An energy chain, 66 mm wide and 60 mm high, lies along the rear of a gantry's bridge beam and needs a bed. Datum is the beam's left end, underside and rear face; the beam is 2,498 mm long with a 10 mm steel wall.

The chain's lower run has its underside 1 mm below the beam's, and its centre line 42 mm behind the rear face. Its fixed end has two M5 screws, 33 mm apart across it, 1,339 mm from the left end. From there the lower run reaches to 2,195 mm. Loose motor cables come to the fixed end from 460 mm on and need the same support, so the bed must be earthed to the beam.

A moving plate passes 84 mm behind the beam, and a sensor box on the rear face begins 75 mm above the underside. 40 a year.

Chain and cables together need support from 460 to 2,195 mm, so one channel runs from 344 to 2,329 mm, 1,985 mm long. It is bent from 3 mm DC01 sheet.

Outside it is 80 mm wide, which leaves 4 mm to the passing plate. Inside, the chain has 6 mm on the beam side and 2 mm on the other; the wider gap clears the heads of the fixing screws. The back is 76 mm high and stops 3 mm under the sensor box. The front lip, at 50 mm, keeps the chain in.

Five M6 screws, 471 mm apart, go through the back into the beam's wall. With toothed washers they bite through the coating and earth the tray. Two 5.5 mm holes in the floor take the chain's fixed end. The blank is laser-cut and bent, its edges broken by 0.4 mm, then powder-coated.

CAD program (CadQuery, mm):

```python
"""Y chain tray. The origin lies 86 left of the beam's left end, on its rear face and 4 below its underside; y runs to the rear, z up."""

import cadquery as cq

CLEARANCE = {5: 5.5, 6: 6.6}  # by screw size
EDGE_BREAK = 0.4  # on the cut edges of plates and trays that are too large to tumble

TRAY_T = 3
width, back, front = 80, 76, 50
x0, x1 = 430, 2415
screws, screw_z = 5, 65
bend_radius = 3  # Inside, as the brake's die for that thickness gives it.
outer = bend_radius + TRAY_T

# The two screws of the chain's fixed end
CHAIN_X, CHAIN_Y = 1425, 42
CHAIN_WIDTH = 66

# A tray whose back stands on y = 0.
blank = (
    cq.Workplane("YZ", origin=(x0, 0, 0))
    .moveTo(0, back)
    .lineTo(0, outer)
    .tangentArcPoint((outer, 0), relative=False)
    .lineTo(width - outer, 0)
    .tangentArcPoint((width, outer), relative=False)
    .lineTo(width, front)
    .lineTo(width - TRAY_T, front)
    .lineTo(width - TRAY_T, outer)
    .tangentArcPoint((width - outer, TRAY_T), relative=False)
    .lineTo(outer, TRAY_T)
    .tangentArcPoint((TRAY_T, outer), relative=False)
    .lineTo(TRAY_T, back)
    .close()
    .extrude(x1 - x0)
)

# The blank's outline on both sides of the sheet: the ends and the tops of the two legs
tray = (
    blank.faces("<X or >X or >Z or >Z[-2]")
    .edges()
    .filter(lambda edge: abs(edge.Length() - TRAY_T) > 1e-3)
    .chamfer(EDGE_BREAK)
)

back_holes = (
    cq.Workplane("XZ", origin=((x0 + x1) / 2, TRAY_T, screw_z))
    .rarray((x1 - x0 - 100) / (screws - 1), 1, screws, 1)
    .circle(CLEARANCE[6] / 2)
    .extrude(TRAY_T)
)

chain_holes = (
    cq.Workplane("XY", origin=(CHAIN_X, CHAIN_Y, 0))
    .rarray(1, CHAIN_WIDTH / 2, 1, 2)
    .circle(CLEARANCE[5] / 2)
    .extrude(TRAY_T)
)

result = tray.cut(back_holes).cut(chain_holes)
```
